A camera mast stands on a cart whose platform is only 2 mm sheet, and this part spreads the mast's foot over it and gives a coiled lead a place to lie. Measured from the mast's axis (x forward), the 186 mm square foot is held by four M8 screws at x and y ±80, which run down into steel cross members 25 mm wide and 332 mm long at x = ±80; the platform also offers two 10 mm holes at x = ±116, y = 0, and a 10 mm drain at x = 40, and a battery begins at x = 138. The foot brings up to 120 N m, beyond which the cart tips, someone may step on the front edge with 1,000 N, it all stands in the rain, and 40 are needed a year.

The mast's moment goes straight through the plate: 120 N m over 160 mm is 750 N, or 375 N for each of two screws, clamped down onto the cross members. The step on the edge is the harder case. I make the plate 262 x 396 mm, which stops 7 mm short of the battery and leaves a shelf round the foot. Its front edge then stands 38.5 mm beyond the cross member. With 1,000 N spread over 100 mm of width, 6 mm of 5052-H32 sees 38,500 / 600 = 64 MPa, a third of its yield, even without help from the platform.

It is a flat laser-cut blank with 14 mm corners. Six 9 mm holes take the M8 screws: four for the foot, and two at ±116 that hold the plate down outside it. A 10 mm hole at x = 40 carries the drain through. Aluminium suits the rain and keeps the plate to about 1.7 kg.

CAD program (OpenSCAD, mm):

```openscad
// Base plate.

$fn = 96;

eps = 0.01;

M8_CLEAR = 9;  // ISO 273 clearance hole
PLATE_L = 262;
PLATE_W = 396;
PLATE_T = 6;
PLATE_BOLT_X = 116;
PLATE_R = 14;
FOOT_BOLT = 80;
DRAIN = [40, 0];
DRAIN_D = 8;

module hole(d, place) {
    translate([place[0], place[1], -eps])
        cylinder(d = d, h = PLATE_T + 2 * eps);
}

module rounded(w, h, r) {
    offset(r)
        square([w - 2 * r, h - 2 * r], center = true);
}

difference() {
    linear_extrude(PLATE_T)
        rounded(PLATE_L, PLATE_W, PLATE_R);

    for (x = [-FOOT_BOLT, FOOT_BOLT], y = [-FOOT_BOLT, FOOT_BOLT])
        hole(M8_CLEAR, [x, y]);
    for (x = [-PLATE_BOLT_X, PLATE_BOLT_X])
        hole(M8_CLEAR, [x, 0]);
    hole(DRAIN_D + 2, DRAIN);
}
```
